Cable shields need a short way to earth where the motor, brake and thermistor cables leave a drive at its lower end. This part gives them a metal surface there. Sizes run from the left screw's axis, at the seat.

- Chassis: two downward-facing pads, 9 mm wide and 77 mm apart, each tapped M4 from below.
- Power wires: five, hanging about 30 mm in front of the screws, at 1.5, 16.5, 31.5, 46.5 and 61.5 mm to the right; the bare copper of each is up to 9.2 mm thick.
- Thermistor cable: 92 mm to the right, also about 30 mm in front.
- A fan tray slides down past the part, 7.6 mm behind the screws; stay clear of it.
- It carries only the pull of the cables, in dry air.
- Make 20,000 a year.

Galvanised steel, 1.5 mm thick, is stiff enough for cable pull, conducts at its surface and needs no further coating. It is stamped and bent once.

The flange lies under the two pads and has 4.5 mm holes for the M4 screws. It ends 7 mm behind them, 0.6 short of the fan tray. In front it turns down into a leg whose upper end stands 25 mm before the screws, just behind the power wires. So the shields reach it without a detour. The leg leans back by about 6° and ends 26.5 mm below the seat.

Its lower edge is cut into five tabs, 7.5 mm deep, so that the cables' shields can be clamped side by side. At the right an ear runs out to 94.6 mm, behind the thermistor cable. The leg also has two slots of 3 x 7 mm and two 2.5 mm holes.

The model, in CadQuery:

```python
"""Motor shield. Takes the shields of the motor, brake and thermistor cables.

The left screw's axis meets the seat at (-25, -78, 26.5); X runs to the right, Y to the back and Z up.
"""

import math
import cadquery as cq

ROOT_R = 0.8
PUNCH_R = 1
CLEAR = {3: 3.4, 4: 4.5, 5: 5.5}
HALF = 90
BOTTOM = 27
FRONT = -165
SHIELD_SCREW_X, SHIELD_SCREW_Y, SHIELD_SEAT = (-25, 52), -78, 26.5
MOTOR_SHIELD_THICK, MOTOR_SHIELD_Y, MOTOR_SHIELD_X = 1.5, (-71, -102.5, -99.8), (-36, 63.2)
MOTOR_SHIELD_TABS, MOTOR_SHIELD_TAB_HIGH = ((-26.2, -7), (-0.7, 18.5), (31.5, 42.5), (44.8, 50.6), (53, 64.7)), 7.5
MOTOR_SHIELD_EAR, MOTOR_SHIELD_R = (69.6, 17), 2
MOTOR_SHIELD_SLOT, MOTOR_SHIELD_SLOT_X, MOTOR_SHIELD_SLOT_Z = 3, (55, 62), (8, 15)
MOTOR_SHIELD_HOLE, MOTOR_SHIELD_HOLE_AT = 2.5, ((-17.5, 9.5), (9, 9.5))
MOTOR_SHIELD_LINE = list(zip(MOTOR_SHIELD_Y, [SHIELD_SEAT - MOTOR_SHIELD_THICK / 2] * 2 + [-1]))


def bent_sheet():
    """The bent sheet, over the full width, from its middle line."""
    t = MOTOR_SHIELD_THICK
    (back, _), (bend, level), (foot, low) = MOTOR_SHIELD_LINE
    dy, dz = foot - bend, low - level
    mitre = t / 2 / math.tan(math.atan2(-dz, dy) / 2)
    outer, inner = (bend - mitre, level + t / 2), (bend + mitre, level - t / 2)
    return (
        cq.Workplane("YZ")
        .polyline([
            (back, outer[1]),
            outer,
            (outer[0] + dy, outer[1] + dz),
            (inner[0] + dy, inner[1] + dz),
            inner,
            (back, inner[1]),
        ])
        .close()
        .extrude(HALF, both=True)
        .edges("|X").edges(cq.selectors.NearestToPointSelector((0, *inner))).fillet(t)
        .edges("|X").edges(cq.selectors.NearestToPointSelector((0, *outer))).fillet(2 * t)
    )


def motor_shield_outline():
    """The notched leg, seen from the front, extruded through the sheet."""
    (left, right), (ear, shoulder), high = MOTOR_SHIELD_X, MOTOR_SHIELD_EAR, MOTOR_SHIELD_TAB_HIGH
    tabs = [corner for a, b in MOTOR_SHIELD_TABS for corner in ((a, high), (a, 0), (b, 0), (b, high))]
    roots = cq.selectors.BoxSelector((left + 5, FRONT, high - 1), (ear - 4, 0, shoulder + 1))
    return (
        cq.Workplane("XZ")
        .polyline([
            (left, BOTTOM), (left, high), *tabs,
            (ear, high), (ear, shoulder), (right, shoulder), (right, BOTTOM),
        ])
        .close()
        .extrude(-FRONT)
        .edges("|Y and (<Z or >X or (<X and (not >Z)))").fillet(MOTOR_SHIELD_R)
        .edges("|Y").edges(roots).fillet(ROOT_R)
    )


t = MOTOR_SHIELD_THICK
slot_low, slot_high = MOTOR_SHIELD_SLOT_Z
slots = (
    cq.Workplane("XZ")
    .pushPoints([(x, (slot_low + slot_high) / 2) for x in MOTOR_SHIELD_SLOT_X])
    .rect(MOTOR_SHIELD_SLOT, slot_high - slot_low)
    .extrude(-FRONT)
    .edges("|Y").fillet(PUNCH_R)
)
holes = cq.Workplane("XZ").pushPoints(MOTOR_SHIELD_HOLE_AT).circle(MOTOR_SHIELD_HOLE / 2).extrude(-FRONT)

result = (
    bent_sheet()
    .intersect(motor_shield_outline())
    .cut(slots)
    .cut(holes)
    .edges("|Z and >Y").fillet(t)
    .copyWorkplane(cq.Workplane("XY", origin=(0, SHIELD_SCREW_Y, SHIELD_SEAT)))
    .pushPoints([(x, 0) for x in SHIELD_SCREW_X])
    .hole(CLEAR[4], t)
)
```
